Two of these plates, 22.4 mm apart, carry the wheels of one rubber track on a washing robot. From the robot's datum (x rearward, z above the glass), five arms pivot on M6 bolts at z 64, x -206 to 166 in steps of 93. Each has an 8 mm post 23 mm above its pivot that must limit its swing: 12° down for the first, 12° up for the next three, none for the last. Wheel axles lie 36 mm behind and 24 below the pivots, and their hubs reach into the plate's plane.

Springs hang at z 118, x -173 to 106. Spacers between the plates, round the bolts to the hull, have 8.4 mm spigots at z 98, x -140 to 139, and at (248, 87). The idler's two M6 bolts, at x 242 and 260, z 114, need 4 mm of travel each way and bring the pair 520 N. A tension screw sets the idler from a block between the plates, held by M6 bolts at x 212, z 104 and 124. Three more M6 bolts, at (53, 84), (146, 84) and (230, 82), clamp the plates on sleeves. The upper run's lugs pass at z 142; a 70 mm sprocket turns at (-248, 114). Needed: 400 a year.

Nearly everything here is a position in one plane, so a flat laser-cut plate gives it all in one operation: 3 mm 5052, powder-coated.

The outline follows the mechanism. A lobe comes down round each pivot, and an arch between lobes leaves the axle and hub room to rise 8 mm. An ear reaches up to each spring post, its top at z 128, 14 mm below the lugs. The nose is rounded at 25 mm to clear the sprocket in front.

The arms' stops cost nothing: curved slots 8.4 mm wide, whose ends catch the posts. The fifth is a plain round hole, which locks its arm. Straight slots let the idler's bolts move 4 mm each way. Holes for the spigots are 8.7 mm, so the plate slips over all five at once. The top edge has a notch near the idler, and four windows save weight.

The model, in CadQuery:

```python
"""Frame plate."""

import math
import cadquery as cq

SIDES = (-1, 1)  # below and above the idler's axis
CLEAR = {3: 3.4, 4: 4.5, 5: 5.5, 6: 6.6, 8: 8.4, 12: 12.5}  # clearance holes
BELT_T = 6
RIB_H = 5
IDLER = (308, 114)
WHEEL_R, WHEEL_PITCH = 29, 93
WHEEL_Z = RIB_H + BELT_T + WHEEL_R
WHEELS_X = [-170 + k * WHEEL_PITCH for k in range(5)]
FRAME_T = 3
ARM_AXLE, HORN, ARM_SWING, POST_D = (36, -24), 23, 12, 8  # from the arm's pivot
ARM_RANGES = [(-ARM_SWING, 0)] + [(0, ARM_SWING)] * 3
PIVOTS = [(x - ARM_AXLE[0], WHEEL_Z - ARM_AXLE[1]) for x in WHEELS_X]
HORNS = [(x, z + HORN) for x, z in PIVOTS]
ANCHORS = [(x - 3, 118) for x in WHEELS_X[:4]]
FRAME_BOLTS = [(x + 30, 98) for x in WHEELS_X[:4]] + [(248, 87)]
STAYS = [(x + 37, 84) for x in WHEELS_X[2:4]] + [(230, 82)]
SPIGOT_D = 8.4
CARRIER_BOLTS = (-66, -48)
TAKE_UP = 4
BLOCK_X = 212
BLOCK_BOLT = 10


def polar(radius, degrees, centre=(0, 0)):
    return centre[0] + radius * math.cos(math.radians(degrees)), centre[1] + radius * math.sin(math.radians(degrees))


def outline(corners):
    """A closed outline through corners (a, b), or (a, b, radius) where they are rounded."""
    points = [c[:2] for c in corners]
    sketch = cq.Sketch().polygon(points + points[:1])
    for c in corners:
        if len(c) > 2:
            nearest = cq.selectors.NearestToPointSelector((c[0], c[1], 0))
            sketch = sketch.reset().vertices(nearest).fillet(c[2])
    return sketch.reset()


BLOCK_BOLTS = [(BLOCK_X, IDLER[1] + s * BLOCK_BOLT) for s in SIDES]

corners = [(PIVOTS[0][0] - 12, 96, 25)]  # the nose clears the sprocket's teeth
for x, z in PIVOTS:  # a lobe at each pivot, an arch over each wheel
    corners += [(x - 20, 78, 10)] * (x > PIVOTS[0][0]) + [(x - 11, z - 11, 8), (x + 10, z - 11, 8), (x + 22, 78, 12)]
corners[-1] = (corners[-1][0], 74, 12)
corners += [(250, 72, 10), (IDLER[0] - 35, 102, 8), (IDLER[0] - 35, 133, 6), (BLOCK_X - 7, 133, 5)]
corners += [(BLOCK_X - 7, 103, 4), (BLOCK_X - 30, 103, 8)]  # a spanner reaches the tension screw through this notch
for x, z in ANCHORS[::-1]:  # an ear for each spring
    corners += [(x + 18, z - 6, 8), (x + 7, z + 10, 7), (x - 7, z + 10, 7)] + [(x - 18, z - 6, 8)] * (x > ANCHORS[0][0])
slot, play = POST_D + 0.4, math.degrees(0.2 / HORN)

plate = cq.Workplane("XZ").placeSketch(outline(corners)).extrude(FRAME_T / 2, both=True)
for places, d in ((PIVOTS + STAYS + BLOCK_BOLTS, CLEAR[6]), (FRAME_BOLTS, SPIGOT_D + 0.3), (ANCHORS, 6.2), (HORNS[4:], slot)):
    plate = plate.pushPoints(places).circle(d / 2).extrude(FRAME_T, both=True, combine="cut")

for pivot, (low, high) in zip(PIVOTS, ARM_RANGES):  # these slots end the arms' travel
    start, middle, end = 90 + low + play, 90 + (low + high) / 2, 90 + high - play
    inner, outer = HORN - slot / 2, HORN + slot / 2
    plate = (
        plate.moveTo(*polar(outer, start, pivot))
        .threePointArc(polar(outer, middle, pivot), polar(outer, end, pivot))
        .threePointArc(polar(slot / 2, end + 90, polar(HORN, end, pivot)), polar(inner, end, pivot))
        .threePointArc(polar(inner, middle, pivot), polar(inner, start, pivot))
        .threePointArc(polar(slot / 2, start - 90, polar(HORN, start, pivot)), polar(outer, start, pivot))
        .close()
        .extrude(FRAME_T, both=True, combine="cut")
    )

plate = (
    plate.pushPoints([(IDLER[0] + x, IDLER[1]) for x in CARRIER_BOLTS])
    .slot2D(2 * TAKE_UP + CLEAR[6], CLEAR[6])
    .extrude(FRAME_T, both=True, combine="cut")
    .pushPoints([(x + 3, 95) for x in WHEELS_X[:4]])
    .slot2D(24, 12)
    .extrude(FRAME_T, both=True, combine="cut")
)

result = plate
```
